- Job: joins an air piston to the slide of a clamp's linkage.
- Datum: z = 0 at the front seat, in the slide; the piston seats at z = 158.6 mm.
- Front: M12 thread 21 mm deep, behind a centring bore of 15.95 mm that reaches to z = 6; the rod is tightened in it to 50 N m.
- Rear: an aluminium piston with a 10 mm hole, 10.8 mm at its mouth, and a hub 11.5 mm thick; then a 2 mm washer and an M10 lock nut 11.4 mm high, tightened to 25 N m. An O-ring seals the hole under the washer.
- A bronze gland with a 16 mm bore and a lip seal rubs between z = 84 and 153.
- Load: 2.5 kN push, 2.3 kN pull; the slide takes all side load.
- 1,000 a year, in compressed air and grease.

The piston's seat sets the diameter, not the thrust. The nut pulls with about 25 / (0.2 x 0.01) = 12,500 N. A rod of 15.9 mm leaves a shoulder of 97 mm² on the aluminium, so 129 MPa. A 14 mm rod would leave 52 mm² and 240 MPa, close to the yield of the piston's alloy.

It is turned from 42CrMo4, quenched and tempered, then ground, and hard-chromed by 15 µm for the seal. After chroming it is baked at about 200 °C, because hydrogen from the bath can crack a steel of this strength under lasting tension. The front has an M12 end 18 mm long, of which 3 mm is a 9.4 mm neck, so that the shoulder seats fully; the pull adds at most 2,300 / 69 = 33 MPa to the neck's tightening stress. The neck sets the steel: 50 N m pulls with about 50 / (0.2 x 0.012) = 20,800 N, or 300 MPa, and about half of the torque twists the neck, at 153 MPa. With the pull that equals sqrt(333² + 3 x 153²) = 426 MPa. C45 yields at about 305 MPa normalised, and at 430 MPa quenched and tempered, which would leave 1%; 42CrMo4 yields at about 750 MPa, 1.8 times the stress. The rear stud is 26 mm long and plain through the hub, where it centres the piston, then threaded M10.

Two spanner flats, 13 mm across, lie from z = 9 to 21. That is clear of the centring bore and never reaches the seal.

The model, in build123d:

```python
"""Piston rod, of 42CrMo4, quenched and tempered for the neck's sake."""

import math
from build123d import *

LEAD = 0.5  # lead-in of bores, spigots and shaft ends
RUN = 0.03  # running clearance
BODY_END = 136
ROD_Y = 34
LEVER = 40
TILT = 5
OPENING = 45
LINK = ROD_Y / math.cos(math.radians(TILT))
PIN_X = -LEVER + LINK * math.sin(math.radians(TILT))
OPEN_PIN = (-LEVER * math.cos(math.radians(OPENING)), LEVER * math.sin(math.radians(OPENING)))
STROKE = OPEN_PIN[0] + math.sqrt(LINK**2 - (ROD_Y - OPEN_PIN[1]) ** 2) - PIN_X
CAP_T = 22
BARREL_L = 80
BARREL_X = BODY_END + CAP_T
REAR_X = BARREL_X + BARREL_L
SPIGOT_L = 4
BUMPER_T = 5
BUMPER_SEAT = 3
PISTON_T = 24
PISTON_WEB = 11.5
PISTON_X = REAR_X - SPIGOT_L - (BUMPER_T - BUMPER_SEAT) - PISTON_T - STROKE
ROD_D, ROD_PLAY, ROD_M, ROD_THREAD, ROD_NECK, ROD_NECK_L = 16, 0.1, 12, 18, 9.4, 3  # the chrome takes 0.03 of the play
STUD_M = 10
STUD_L = 26
FLATS, FLATS_L, FLATS_FROM = 13, 12, 9
FORK_SEAT = 44
ROD_X = PIN_X + FORK_SEAT
ROD_L = PISTON_X - ROD_X


def outline(corners):
    """A polygon through (x, y, radius) corners."""
    with BuildSketch() as sketch:
        Polygon(*[corner[:2] for corner in corners], align=None)
        for x, y, radius in corners:
            if radius:
                fillet(sketch.vertices().sort_by_distance((x, y, 0))[0], radius)
    return sketch.sketch


def turned(profile):
    """A solid of revolution about z through (radius, z) points; a third number rounds that corner."""
    section = outline([(*corner, 0)[:3] for corner in profile])
    with BuildPart() as part:
        with BuildSketch(Plane.XZ):
            add(section)
        revolve(axis=Axis.Z)
    return part.part


r, front, neck, stud = (ROD_D - ROD_PLAY) / 2, ROD_M / 2, ROD_NECK / 2, STUD_M / 2
end, plain = ROD_L + STUD_L, ROD_L + PISTON_WEB
with BuildPart() as rod:
    add(turned([(0, -ROD_THREAD), (front - 1.2, -ROD_THREAD), (front, 1.2 - ROD_THREAD), (front, -ROD_NECK_L), (neck, -ROD_NECK_L), (neck, 0), (r - LEAD, 0), (r, 3 * LEAD),
                (r, ROD_L - 0.2), (r - 0.2, ROD_L), (stud - RUN / 2, ROD_L), (stud - RUN / 2, plain), (stud, plain), (stud, end - 1), (stud - 1, end), (0, end)]))
    with Locations(*[(0, side * (FLATS + ROD_D) / 2, FLATS_FROM + FLATS_L / 2) for side in (-1, 1)]):
        Box(ROD_D, ROD_D, FLATS_L, mode=Mode.SUBTRACT)

result = rod.part
```
